In a transport robot, a thin side floor stands out from an upright wall. This piece braces the corner beneath it, next to a swivelling caster.

- Datum: the line where the wall's face meets the floor's underside, at 90°. The wall reaches 105 mm down and the floor 186 mm out.
- The wall pushes up with as much as 415 N. The floor is 3 mm steel, clamped by an 85 mm wide caster plate that starts 80.5 mm out.
- The caster swivels fully about an axis 133 mm out and 52.5 mm to one side of this piece's middle plane. Its wheel is 125 mm across and 32 wide, with the axle 92.5 mm below the floor and 38 mm off the swivel axis.
- On the other side a cover bracket lies against the floor, 2.5 mm from the middle plane.
- On the caster's side, in some of the places, a pressed-in nut 8 mm across stands under the floor, 41 mm out and 8.5 mm from the middle plane.
- Wall and floor are weldable steel. Dry rooms.
- 3,000 a year.

The floor alone would fatigue: 415 N at 80.5 mm is 33 N m, and on an 85 x 3 mm strip that gives about 260 MPa. An upright plate puts the metal where it resists bending.

I use 3 mm S355, laser-cut flat and welded to both neighbours. Half its thickness is 1.5 mm, so the cover bracket clears the bare plate by 1 mm. Even a 2 mm fillet on that side would run 1 mm into the bracket, so the seam along the floor must be welded on the caster's side only, where 8.5 mm are free up to the caster plate. The nut leaves only 3 mm, so the seam stops 10 mm short of the nut's middle and starts again 10 mm beyond it. It is 42 mm deep at the wall. At the clamp's edge 27 mm remain, and the plate alone would see about 90 MPa.

The wheel decides the taper. At 42 mm below the floor the tyre sweeps about 77 mm from its swivel axis, while this plate passes 51 mm from it, so a plate of constant depth would be hit. The lower edge therefore rises to 10 mm at the tip. Beside the swivel axis it is 18 mm deep, above the tyre's top at 30 mm. The plate is 175 mm long, ending 11 mm short of the floor's edge, and its lower tip is rounded to 4 mm.

The part in CadQuery (millimetres):

```python
"""Gusset. The line where wall and floor meet is at x = 70, z = 0; the floor runs out along +x, and the wall down along -z."""

import cadquery as cq

THICK = 3
TUB_X = 70
BAY_X = 256
GUSSET_H = (42, 10)

tip = BAY_X - 11
gusset = (
    cq.Workplane("XZ")
    .polyline([(TUB_X, 0), (tip, 0), (tip, -GUSSET_H[1]), (TUB_X, -GUSSET_H[0])])
    .close()
    .extrude(THICK / 2, both=True)
    .edges("|Y").edges(">X").edges("<Z")
    .fillet(4)
)

result = gusset
```
